This is the platform surface of a driverless cart. x is from the middle, y from the rear edge of the frame.
1. It lies in a frame 594 × 894 mm inside, on four 25 mm blocks at x ±274, y 38 and 862, level with the frame's top. M8 knobs pass through it into them and clamp the upper frame, whose 60 mm wide sills lie on it along both ends.
2. Rivets of 6 mm join it to the frame, 18 mm below the block tops: five per side, 200 mm apart, and four per end, 173 mm apart.
3. Bumper nuts sit inside the frame's sides at y 880.
4. The drive passes through at x −80 to 10 for y 340 to 420, and x −80 to 75 for y 420 to 620. A corner of it dips to deck height out to x 135, y 495 to 570.
5. M6 fixings: x ±245, y 436 and 464; x ±225, y 735; x −280, y 165. Leads rise at x 200, y 790.
6. It carries a 9 kg control unit, the two rear feet of a 14 kg cabinet at x ±225, y 735, and tools laid on it. 100 a year.

A wide sheet with a large hole in it drums and sags unless something stiffens it. I use 1.5 mm galvanised sheet, which needs no paint against scratches. It is punched and ribbed on a turret press with standard tools, then folded.

Ribs 2 mm deep run across at 75 mm pitch and hang below, so nothing stands above the surface. Those that meet the opening stop 8 mm short of it.

Skirts 32 mm deep fold down all round and take the 18 rivets. The tray is 592 × 892 mm, 1 mm clear of the frame on every side. The side skirts end at y 870, before the bumper nuts.

The opening follows the drive in steps, with a bay out to x 142 for the dipping corner. A plain rectangle would have cost more deck. The knob holes are 14 mm, so the tray never decides where the knobs go.

CAD program (CadQuery, mm):

```python
"""Deck tray. Its origin is the middle of its upper face, 450 mm ahead of the frame's rear edge."""

import cadquery as cq

THIN = 1.5
CLEAR = {3: 3.4, 4: 4.5, 5: 5.5, 6: 6.6, 8: 9}  # ISO 273 medium
CLINCH_HOLE = {4: 5.4, 5: 6.4, 6: 8.7}
GROMMET_HOLE = 30
DOWN = (0, 0, -1)
RIGHT = (1, 0, 0)
SIDES = (-1, 1)
DECK_W, DECK_L = 600, 900
MID_Y = DECK_L / 2
CASTER_H = 169
BAR_T = 8
EDGE_T = 3
EDGE_Z = CASTER_H + BAR_T
LEDGE_Z = EDGE_Z + EDGE_T
BLOCK_H = 37
DECK_Z = LEDGE_Z + BLOCK_H + THIN
TRAY_INSET, SKIRT = EDGE_T + 1, 32
RIB_PITCH, RIB_END, RIB_FLAT, RIB_DEPTH = 75, 272, 3, 2
RIVET_Z, RIVET_HOLE = 199, 6.2
SIDE_RIVETS = [200 * k for k in range(-2, 3)]
END_RIVETS = [173 * (k - 1.5) for k in range(4)]
KNOB_X, KNOB_Y = 274, 38
DECK_KNOB_HOLE = 14
DECK_WINDOW = [(-88, 335), (15, 335), (15, 420), (80, 420), (80, 485), (142, 485), (142, 580), (80, 580), (80, 630), (-88, 630)]  # a corner of the drive dips into the bay
DECK_LEAD = (200, 790)  # way for the leads of battery and bumper switch
DECK_PEG = (-280, 165)
FLAP_PIVOT_Y = 880
CAB_FEET = [(-225, 735), (225, 735)]
UNIT_KNOB = (245, 430)
FOOT_SCREW_Y = (436, 464)


def folded(workplane, half, t):
    """The section of folded sheet: a top with a skirt at each side, half the width from the middle."""
    bend = 2 * t
    return (
        workplane
        .moveTo(half, -SKIRT)
        .lineTo(half, -bend)
        .tangentArcPoint((half - bend, 0), relative=False)
        .lineTo(bend - half, 0)
        .tangentArcPoint((-half, -bend), relative=False)
        .lineTo(-half, -SKIRT)
        .lineTo(t - half, -SKIRT)
        .lineTo(t - half, -bend)
        .tangentArcPoint((bend - half, -t), relative=False)
        .lineTo(half - bend, -t)
        .tangentArcPoint((half - t, -bend), relative=False)
        .lineTo(half - t, -SKIRT)
        .close()
    )


def holes(plane, points, d, reach=12):
    """Cutters for through holes, reaching to both sides of the plane."""
    return cq.Workplane(plane).pushPoints(points).circle(d / 2).extrude(reach, both=True)


def deck_ribs():
    """Each rib as (x0, x1, y) from the deck's middle; they stop short of the window."""
    ribs = []
    for k in range(1, round(DECK_L / RIB_PITCH)):
        y = k * RIB_PITCH
        gap = [a[0] for a, b in zip(DECK_WINDOW, DECK_WINDOW[1:] + DECK_WINDOW[:1]) if min(a[1], b[1]) < y < max(a[1], b[1])]
        spans = [(-RIB_END, min(gap) - 10), (max(gap) + 10, RIB_END)] if gap else [(-RIB_END, RIB_END)]
        ribs += [(a, b, y - MID_Y) for a, b in spans]
    return ribs


def rib(x0, x1, y, z):
    """A rib with walls at 45 degrees, hanging from the level z."""
    section = (
        cq.Sketch()
        .rect(x1 - x0 + 2 * RIB_DEPTH, RIB_FLAT + 2 * RIB_DEPTH)
        .vertices()
        .fillet(1 + RIB_DEPTH)
    )
    plane = cq.Plane(origin=((x0 + x1) / 2, y, z), xDir=RIGHT, normal=DOWN)
    return cq.Workplane(plane).placeSketch(section).extrude(RIB_DEPTH, taper=45)


def make_deck_tray():
    x, y, corner = DECK_W / 2 - TRAY_INSET, MID_Y - TRAY_INSET, 2 * THIN + 0.5
    front = FLAP_PIVOT_Y - 10 - MID_Y  # ends short of the pivots' nuts
    tray = folded(cq.Workplane("XZ", origin=(0, front, 0)), x, THIN).extrude(front + y - corner)
    tray = tray.union(
        folded(cq.Workplane("YZ", origin=(corner - x, 0, 0)), y, THIN).extrude(2 * (x - corner))
    )

    for r in deck_ribs():
        tray = tray.union(rib(*r, -THIN)).cut(rib(*r, 0))

    window = cq.Workplane("XY", origin=(0, -MID_Y, -5)).polyline(DECK_WINDOW).close().extrude(6)
    rivet_z = RIVET_Z - DECK_Z
    return (
        tray
        .cut(window)
        .cut(holes("XY", [(s * KNOB_X, e * (MID_Y - KNOB_Y)) for s in SIDES for e in SIDES], DECK_KNOB_HOLE))
        .cut(holes("XY", [(s * UNIT_KNOB[0], v - MID_Y) for s in SIDES for v in FOOT_SCREW_Y], CLEAR[6]))
        .cut(holes("XY", [(u, v - MID_Y) for u, v in CAB_FEET + [DECK_PEG]], CLINCH_HOLE[6]))
        .cut(holes("XY", [(DECK_LEAD[0], DECK_LEAD[1] - MID_Y)], GROMMET_HOLE))
        .cut(holes("YZ", [(v, rivet_z) for v in SIDE_RIVETS], RIVET_HOLE, x + 2))
        .cut(holes("XZ", [(u, rivet_z) for u in END_RIVETS], RIVET_HOLE, y + 2))
    )


result = make_deck_tray()
```
